Design the cross bar of a suction tool. Two per machine hold five rows of cups, and hang from two spines above.

From the bar's middle, the spines cross at ±140 mm. They are T-slot profiles with sliding M5 nuts that open downward. The rows hang below at 0, ±187 and ±374 mm. Each is a flat bar 25 mm wide, held by an M5 screw from below. The sheet is 1,000 mm wide, and some customers will want the outer rows moved out to its edges, so the rows' places can't be fixed.

In the hardest stop every row pulls with 55 N. Vacuum fittings stand close by, so build no higher than 25 mm. Mass counts, because all of this is lifted every few seconds.

The rows have to slide, so this is T-slot profile again: 20 mm square with 6 mm slots, 6063, sawn and anodised. The rows hang on nuts in its lower slot.

It is 1,060 mm long. That lets the outer rows move out to the edges of a 1,000 mm sheet with the nuts still well inside the slot.

Only the spines' places are fixed. There, at ±140 mm, a 5.5 mm hole goes straight through from slot to slot. It is narrower than the slot's mouth and cuts only the web between, so the bar keeps nearly all its strength.

The two rows outside a spine bend the bar most when the outer one is moved out to the sheet's edge, 500 mm from the middle: by 55 x (360 + 47) = 22.4 N m. On a section modulus of about 730 mm³ that is 31 MPa, so a taller profile would be dead mass.

CAD program (CadQuery, mm):

```python
"""Tool bar."""

import cadquery as cq

SIDES = (-1, 1)
CLEAR = {3: 3.4, 4: 4.5, 5: 5.5, 6: 6.6, 8: 9, 10: 11, 12: 13.5}

BAR = 20
SPINE_X = 140
TOOL_BAR_L = 1060
SLOT_6 = dict(cell=BAR, mouth=6.2, lip=1.6, wide=10.4, side=3.8, floor=5.8, deep=6, core=4.2, r=1.5)


def t_slot(series, length):
    """The T-slot in the lower side of a one-cell profile along x."""
    half = [
        (series["mouth"] / 2, 0),
        (series["mouth"] / 2, series["lip"]),
        (series["wide"] / 2, series["lip"]),
        (series["wide"] / 2, series["side"]),
        (series["floor"] / 2, series["deep"]),
    ]
    slot = [(-u, v) for u, v in half] + half[::-1]
    return (
        cq.Workplane("YZ", origin=(0, 0, -series["cell"] / 2))
        .polyline(slot)
        .close()
        .extrude(length / 2, both=True)
    )


bar = cq.Workplane("XY").box(TOOL_BAR_L, SLOT_6["cell"], SLOT_6["cell"]).edges("|X").fillet(SLOT_6["r"])

slot = t_slot(SLOT_6, TOOL_BAR_L)
for k in range(4):
    bar = bar.cut(slot.rotate((0, 0, 0), (1, 0, 0), 90 * k))

core = cq.Sketch().rect(SLOT_6["core"], SLOT_6["core"]).vertices().fillet(SLOT_6["core"] / 2 - 0.01)
bar = bar.cut(
    cq.Workplane("YZ", origin=(-TOOL_BAR_L / 2, 0, 0)).placeSketch(core).extrude(TOOL_BAR_L)
)

bar = bar.cut(
    cq.Workplane("XY", origin=(0, 0, -BAR / 2))
    .pushPoints([(s * SPINE_X, 0) for s in SIDES])
    .circle(CLEAR[5] / 2)
    .extrude(BAR)
)

result = bar
```
